- Sits between a divider's leg and its adjusting nut, and passes the nut's thrust to the leg while the screw tilts.
- Datum: the centre of a spherical cup of 3 mm radius in the leg. The leg's face lies 2 mm from it, on the cup's side.
- The cup is cut through by the screw's opening, 3.2 mm wide and 4.8 mm long, so it supports mainly along its two long sides.
- An M3 screw passes through the datum and tilts up to 22° along the opening's length.
- The nut ends in a 90° cone, 0.7 mm long and 5 mm across at its shoulder. Its barrel is 5.8 mm across. The cone should carry the load, not the shoulder.
- Thrust: up to 31 N. Sliding contact, oiled occasionally.
- Quantity: 3,000 a year.

A ball in a cup is the simplest way to keep the thrust square while the screw tilts, so one end is a spherical nose of the cup's own 3 mm radius. It is cut flat 2.4 mm from its centre.

The other end takes the nut's cone in a 90° countersink. I make that 4.8 mm across at the face, slightly less than the cone's 5 mm. The nut then stops with its shoulder 0.1 mm clear, and the cone both centres it and carries the load.

A 3.1 mm bore slides freely on the M3 screw. The outside is 5.8 mm, flush with the nut's barrel, and the whole piece is 4.6 mm long.

At 31 N strength decides nothing, so I choose free-cutting brass C360 for quick turning. Nose and bore are cut in one chucking; the piece is then parted, turned round, faced and countersunk, and tumbled.

The part in FreeCAD (millimetres):

```python
"""Collar."""

import math

import FreeCAD as App
import Part
from FreeCAD import Vector

SEAT_R = 3
COLLAR_D, COLLAR_BACK = 5.8, 2.2                        # lengths from the centre of its ball nose
COLLAR_NOSE, COLLAR_BORE = 2.4, 3.1
CONE_D = 5
SEAM = 0.1

nose_r = math.sqrt(SEAT_R**2 - COLLAR_NOSE**2)          # flat at the tip of the ball nose
ball_z = -math.sqrt(SEAT_R**2 - (COLLAR_D / 2) ** 2)    # where the ball meets the outside
mid = math.radians(-30)                                 # a point on the ball between the two

bore_r = COLLAR_BORE / 2
cone_r = CONE_D / 2 - SEAM

ball = Part.Arc(
    Vector(nose_r, 0, -COLLAR_NOSE),
    Vector(SEAT_R * math.cos(mid), 0, SEAT_R * math.sin(mid)),
    Vector(COLLAR_D / 2, 0, ball_z),
).toShape()
sides = Part.makePolygon([
    Vector(COLLAR_D / 2, 0, ball_z),
    Vector(COLLAR_D / 2, 0, COLLAR_BACK),
    Vector(cone_r, 0, COLLAR_BACK),
    Vector(bore_r, 0, COLLAR_BACK - (cone_r - bore_r)),  # 90 degree countersink
    Vector(bore_r, 0, -COLLAR_NOSE),
    Vector(nose_r, 0, -COLLAR_NOSE),
])
profile = Part.Face(Part.Wire([ball, sides]))

result = profile.revolve(Vector(0, 0, 0), Vector(0, 0, 1), 360)
Part.show(result)
```
